Small things lie on this panel in a bedside drawer, 5 kg of them at most. The drawer measures 485 mm from side to side and 308 mm from front to back inside. All four walls have a groove at the same height, 6.5 mm wide and 5.5 mm deep, and the drawer is glued up round the panel.

A wooden channel 40 mm wide runs from front to back under the middle, held at both ends, and will be glued to the panel's underside. The panel should not sag onto the frame below, which is 12 mm under it.

Bedroom air swings from dry to damp over the year, and the walls must not be pushed apart. 2,000 drawers a year, one panel each.

A solid panel would swell in its grooves and push the walls apart, so this is plywood, 6 mm thick. The grooves' extra 0.5 mm lets a sheet at the thick end of its tolerance slide in.

It measures 495 x 318 mm and enters each groove by 5 mm. The 0.5 mm left at each edge lets the corners close fully at glue-up.

The channel halves the span, leaving about 222 mm on each side of it. Half the load, 25 N, bends a strip of that length by 5 x 25 x 222³ / (384 x 7,000 x 5,544) = 0.09 mm, far from the frame.

The panel saw cuts it as a plain rectangle. It needs no holes and no finish.

The model, in CadQuery:

```python
"""Drawer bottom."""

import cadquery as cq

WIDTH = 559
DEPTH = 356
OVERHANG, REAR_OVERHANG = 5, 1
SIDE_T = 18
SIDE_EDGING_T = 3
OPENING = WIDTH - 2 * OVERHANG - 2 * SIDE_T
BACK_T = 4
FRONT_Y = -DEPTH / 2 + OVERHANG + SIDE_EDGING_T  # the plane of drawer front and parting rail
REAR_Y = DEPTH / 2 - REAR_OVERHANG
BACK_Y = REAR_Y - BACK_T
FRONT_T = 18
GAP = 2  # at the ends of the front
DRAWER_W = OPENING - 2 * GAP
DRAWER_Y = BACK_Y - GAP  # its rear face: the more of it stays in the case, the lighter it runs
DRAWER_L = DRAWER_Y - FRONT_Y
WALL_T = 12
END_T = 15
INSIDE_W, INSIDE_L = DRAWER_W - 2 * WALL_T, DRAWER_L - FRONT_T - END_T
BOTTOM_T = 6
BOTTOM_LAP = 5

result = cq.Workplane("XY").box(
    INSIDE_W + 2 * BOTTOM_LAP,
    INSIDE_L + 2 * BOTTOM_LAP,
    BOTTOM_T,
    centered=(True, True, False),
)
```
